This is the body of an electric gripper, closed by a base below and a jaw head 80 mm above, both 75 x 42 mm in outline; 800 are needed a year. Heights count from its underside, and x runs along the length from the centre. The drive hangs from the head on the centre line: a flange 42 x 30 and 7.5 deep, then a motor 32 across, whose shaft ends 2.9 above the underside; it goes in from above. The head's M3 threads are at (±27, ±6) and are reached from below. A control board 54 x 35 lies in the bottom, centred at x = 1, with its top at 1.9 and a tongue 23 wide reaching x = -32. Four M2 screws on 48 x 29 about its centre hold the board, and four M3 at (±33, ±16.5) the base. Dowels of 2.5 mm, pressed into the body, place the head at (-30, -17.5) and (28, 17.5), and the base at (-34, -10.5) and (34, 8.5). An M12 x 1.5 cable gland enters the -x end at height 25. Below it, at height 7, the board's status lamp shines out through a light pipe pressed into a 3 mm hole. Each 42 mm-spaced wide face takes a bracket with four M3 screws on 54 x 26 and two 3 mm pins 54 apart, all centred at height 40. Fingertip knocks reach 150 N, indoors.

At 800 a year I mill it from 6061-T6 bar and anodise it. A casting would still need every seat milled.

The middle bay, 44 x 36, runs right through, so flange and motor pass from above; the walls there are 3 thick, or 2.5 under the face grooves. Toward the ends the bay narrows to 24, which makes the wide walls 9 thick just where the bracket screws go. Their holes are tapped 6 and drilled 7 deep, so 2 remains. One pin hole is round and the other a 3 x 4 slot, which forgives pitch errors.

The end bays stop under a deck 5.5 thick. It carries the head's four screws, with room around each for a screw-holding sleeve 9 across. The end walls are 5 thick and give the gland its thread.

The board sits in a recess 1.9 deep with 0.5 all round. Corner radii of 8.5 let a stout cutter reach down the deep bays.

The model, in build123d:

```python
"""Housing."""

from build123d import *

BODY_L, BODY_W, CORNER_R = 75, 42, 3
BASE_H = 7.5
HOUSING_H = 80
EDGE = 0.5
SEAM = 0.3
MOUTH = 0.2
PITCH = {2: 0.4, 2.5: 0.45, 3: 0.5, 12: 1.5}
CLEARANCE = {2: 2.2, 2.5: 2.9, 3: 3.4}
DRILL_PAST, REAM_STOCK = 1, 0.2  # a pilot hole runs past its thread or reamed length, and is under the reamer's size
DOWEL_IN = 4.5
DOWEL_PRESS = 2.48
MOTOR_BAY, END_BAY, BAY_R = (44, 36), (65, 24), 8.5
DECK_T = 5.5  # it closes the end bays
MOUNT_X, MOUNT_PITCH, MOUNT_DEPTH = 27, 26, 6
LOCATE_D, LOCATE_SLOT, LOCATE_DEPTH = 3, 4, 5
GROOVE_W, GROOVE_DEPTH, GROOVE_X = 1.2, 0.5, 14
BRACKET_BACK, BRACKET_END, BRACKET_H, BRACKET_R = 20.5, 33.7, 60, 4  # the C-shaped grooves
GLAND_Z = 25
WINDOW_Z = 7
WINDOW_HOLE = 3
PINHOLE_Z, PINHOLE_D, PINHOLE_YS = 2.2, 1, (-5.5, 0, 5.5)
END_WALL = (BODY_L - END_BAY[0]) / 2
PLATE_SCREWS = [(i * 27, j * 6) for i in (-1, 1) for j in (-1, 1)]  # each has room for a screw-holding sleeve 9 across
BASE_SCREWS = [(i * 33, j * 16.5) for i in (-1, 1) for j in (-1, 1)]
PLATE_DOWELS, BASE_DOWELS = [(-30, -17.5), (28, 17.5)], [(-34, -10.5), (34, 8.5)]  # out of symmetry, so that head and base go on one way only
BODY_THREAD = 7  # depth of the threads for the base screws
BOARD = (54, 35)
BOARD_X = 1
BOARD_R = 3
BOARD_T = 1.6
BOARD_GAP = 0.5
BOARD_LIFT, BOARD_THREAD = 0.3, 4.5  # it stands clear of the base
BOARD_SCREWS = [(BOARD_X + i * 24, j * 14.5) for i in (-1, 1) for j in (-1, 1)]
BOARD_RECESS = (BOARD[0] + 2 * BOARD_GAP, BOARD[1] + 2 * BOARD_GAP, BOARD_R + BOARD_GAP)
BOARD_Z = BASE_H + BOARD_LIFT
BOARD_TOP = BOARD_Z + BOARD_T
GLAND_D = 12
DOWN = (Align.CENTER, Align.CENTER, Align.MAX)


def underside(z, spots=((0, 0),)):
    """Places on a face that looks down, with x and y as seen from above."""
    return Locations(*[Pos(x, y, z) * Rot(180, 0, 0) for x, y in spots])


def topside(z, spots=((0, 0),)):
    return Locations(*[Pos(x, y, z) for x, y in spots])


def bore(d, depth, lead_in=0.0):
    """A hole into the face at each current location, with a chamfer at its mouth."""
    Cylinder(d / 2, depth, align=DOWN, mode=Mode.SUBTRACT)
    if lead_in:
        Cone(d / 2, d / 2 + lead_in, lead_in, align=DOWN, mode=Mode.SUBTRACT)


def tapped(size, depth):
    bore(size, depth, MOUTH)
    bore(size - PITCH[size], depth + DRILL_PAST)


def reamed(d, depth):
    bore(d, depth, MOUTH)
    bore(round(d - REAM_STOCK, 1), depth + DRILL_PAST)


def face_grooves():
    """Two straight and two C-shaped grooves, about the middle of a wide face."""
    with BuildSketch() as grooves:
        span = BRACKET_END - BRACKET_BACK
        with Locations((BRACKET_END, 0)):
            RectangleRounded(2 * span + GROOVE_W, BRACKET_H + GROOVE_W, BRACKET_R + GROOVE_W / 2)
            RectangleRounded(2 * span - GROOVE_W, BRACKET_H - GROOVE_W, BRACKET_R - GROOVE_W / 2, mode=Mode.SUBTRACT)
            Rectangle(BODY_L, HOUSING_H, align=(Align.MIN, Align.CENTER), mode=Mode.SUBTRACT)
            with GridLocations(0, BRACKET_H, 1, 2):
                Circle(GROOVE_W / 2)
        with Locations((GROOVE_X, 0)):
            Rectangle(GROOVE_W, HOUSING_H)
        mirror(about=Plane.YZ)
    return grooves.sketch


with BuildPart() as housing:
    with BuildSketch():
        RectangleRounded(BODY_L, BODY_W, CORNER_R)
    extrude(amount=HOUSING_H)
    with BuildSketch():
        RectangleRounded(*MOTOR_BAY, BAY_R)
        RectangleRounded(*END_BAY, BAY_R)
    extrude(amount=HOUSING_H - DECK_T, mode=Mode.SUBTRACT)
    with BuildSketch(Plane.XY.offset(HOUSING_H)):  # the drive passes through the deck
        RectangleRounded(*MOTOR_BAY, BAY_R)
    extrude(amount=-DECK_T, mode=Mode.SUBTRACT)
    with BuildSketch():  # recess for the control board
        with Locations((BOARD_X, 0)):
            RectangleRounded(*BOARD_RECESS)
    extrude(amount=BOARD_TOP - BASE_H, mode=Mode.SUBTRACT)
    chamfer(housing.faces().sort_by(Axis.Z)[-1].edges(), EDGE)
    chamfer(housing.faces().sort_by(Axis.Z)[0].outer_wire().edges(), SEAM)

    for side in (-1, 1):  # the rear face repeats the front
        face = Plane((0, side * BODY_W / 2, HOUSING_H / 2), x_dir=(-side, 0, 0), z_dir=(0, side, 0))
        extrude(face * face_grooves(), amount=GROOVE_DEPTH, dir=-face.z_dir, mode=Mode.SUBTRACT)
        with Locations(face):
            with GridLocations(2 * MOUNT_X, MOUNT_PITCH, 2, 2):
                tapped(3, MOUNT_DEPTH)
            with Locations((-MOUNT_X, 0)):
                reamed(LOCATE_D, LOCATE_DEPTH)
        with BuildSketch(face):
            with Locations((MOUNT_X, 0)):
                SlotOverall(LOCATE_SLOT, LOCATE_D)
        extrude(amount=-LOCATE_DEPTH, mode=Mode.SUBTRACT)

    with Locations(Plane((-BODY_L / 2, 0, 0), x_dir=(0, -1, 0), z_dir=(-1, 0, 0))):
        with Locations((0, GLAND_Z)):
            bore(GLAND_D, 2 * END_WALL, MOUTH)  # M12 x 1.5, EN 60423
        with Locations((0, WINDOW_Z)):
            bore(WINDOW_HOLE, 2 * END_WALL, MOUTH)
        with Locations(*[(y, PINHOLE_Z) for y in PINHOLE_YS]):
            bore(PINHOLE_D, 2 * END_WALL)

    with topside(HOUSING_H, PLATE_SCREWS):
        bore(CLEARANCE[3], DECK_T)
    with topside(HOUSING_H, PLATE_DOWELS):
        reamed(DOWEL_PRESS, DOWEL_IN)
    with underside(0, BASE_DOWELS):
        reamed(DOWEL_PRESS, DOWEL_IN)
    with underside(0, BASE_SCREWS):
        tapped(3, BODY_THREAD)
    with underside(BOARD_TOP - BASE_H, BOARD_SCREWS):
        tapped(2, BOARD_THREAD)

result = housing.part
```
